- Required: 6,000 a year, four for each robot car.
- Job: grip on hard indoor floors while the car drives, and scrub sideways when it turns on the spot.
- Datum: the wheel's axis, at one side face of the rim.
- Rim: 26 mm wide, with a lip of 51 diameter and 2 width at each side, and a channel of 47.6 diameter between them.
- A foam ring fills the inside: 58.6 outside, 47.6 inside, 17 wide, centred.
- Rolling diameter 65, as the car's speed and ground clearance assume.
- Loads: 7.9 N standing, 60 N when coming off a sill, 0.29 N m of drive torque.
- It must go on and off the rim by hand, without glue.

Grip, scrubbing and fitting by hand all point to natural rubber, pressed and cured in a mould.

The beads are 45.6 inside, 1 smaller on the radius than the channel, so they hold by their own stretch. The estimated grip is 0.9 N m against 0.29 of drive, to be tested. To pass the 51 lip a bead stretches by 12%, easy for rubber.

The tread wall is 2 thick below the pattern, and the foam carries part of the load behind it. The inside diameter of 59.2 leaves the foam 0.3 all round, and the beads leave it 0.3 at each side.

The tread is 0.9 deep in 24 equal pitches, with rounded shoulders. Two side plates and four segments form the outside, because the pattern would lock in a two-part mould. The soft shell is stripped off its core after curing.

The part in build123d (millimetres):

```python
"""Tyre."""

import math
from functools import cache
from build123d import *

TYRE_D = 65.0
TYRE_W = 26.0
TREAD_DEPTH = 0.9
TREAD_PITCHES = 24
SIDEWALL_RING = 27.6
TYRE_WALL = 2.0
BEAD_STRETCH = 1.0  # on the radius: the beads grip the rim with about 0.9 N m
RIM_D = 51.0
RIM_SEAT_D = 47.6
RIM_LIP = 2.0


def tread_blocks():
    """One pitch of the tread, laid flat: x round the tyre, y across it from its middle."""
    half_pitch = math.pi * TYRE_D / TREAD_PITCHES / 2
    hook = [(-3.6, 14), (-3.6, 7.6), (-2.4, 6.3), (2.4, 6.3), (3.6, 7.6), (3.6, 14), (2.1, 14), (2.1, 8.4), (1.5, 7.8), (-1.5, 7.8), (-2.1, 8.4), (-2.1, 14)]
    tongue = [(-1.2, 14), (-1.2, 8.7), (1.2, 8.7), (1.2, 14)]
    zigzag = [(5.2, -5.4), (-0.2, -5.4), (-1.3, -4.2), (-2.1, 1.7), (-5.2, 1.7), (-5.2, 3.1), (-0.9, 3.1), (0.1, -3.9), (5.2, -3.9)]
    bar = [(3.4, -0.8), (5.1, -0.8), (5.1, 0.8), (3.4, 0.8)]
    turned = lambda corners, shift=0: [(shift - x, -y) for x, y in corners]
    return [hook, tongue, turned(hook, half_pitch), turned(tongue, half_pitch), zigzag, turned(zigzag), bar]


@cache
def make_tyre():
    crown, lip, bead = TYRE_D / 2, RIM_D / 2, RIM_SEAT_D / 2 - BEAD_STRETCH
    base = crown - TREAD_DEPTH
    with BuildPart() as pitch:
        with BuildSketch(Plane.XZ):
            with BuildLine():
                ThreePointArc((crown - 3.7, 0.3), (crown - 0.9, 1.1), (crown, 3.6))
                Polyline((crown, 3.6), (crown, TYRE_W / 2), (base - 1, TYRE_W / 2), (base - 1, 3), (crown - 3.7, 0.3))
            make_face()
            mirror(about=Plane.XZ.offset(-TYRE_W / 2))
        revolve()
        with BuildSketch(Plane((crown - 5, 0, TYRE_W / 2), x_dir=(0, 1, 0), z_dir=(1, 0, 0))):
            for corners in tread_blocks():
                Polygon(*corners, align=None)
        extrude(amount=6, dir=(1, 0, 0), mode=Mode.INTERSECT)
    with BuildPart() as tyre:
        with BuildSketch(Plane.XZ) as section:
            ring = [(SIDEWALL_RING + 0.3, 0), (SIDEWALL_RING, 0.25), (SIDEWALL_RING - 0.3, 0)]
            half = [(base, 0), *ring, (lip + 0.4, 0), (lip + 0.05, 0.6), (lip, RIM_LIP), (bead, RIM_LIP), (bead, RIM_LIP + 2.2), (lip + 1.1, RIM_LIP + 2), (lip + 2.2, 2.5), (base - TYRE_WALL, 2.9)]
            Polygon(*half, *[(r, TYRE_W - z) for r, z in reversed(half)], align=None)
            fillet(section.vertices().group_by(Axis.X)[-1], 3.2)
            fillet([v for v in section.vertices() if abs(v.X - base + TYRE_WALL) < 0.01], 1.2)
        revolve()
        with PolarLocations(0, TREAD_PITCHES):
            add(pitch.part)
    return tyre.part


result = make_tyre()
```
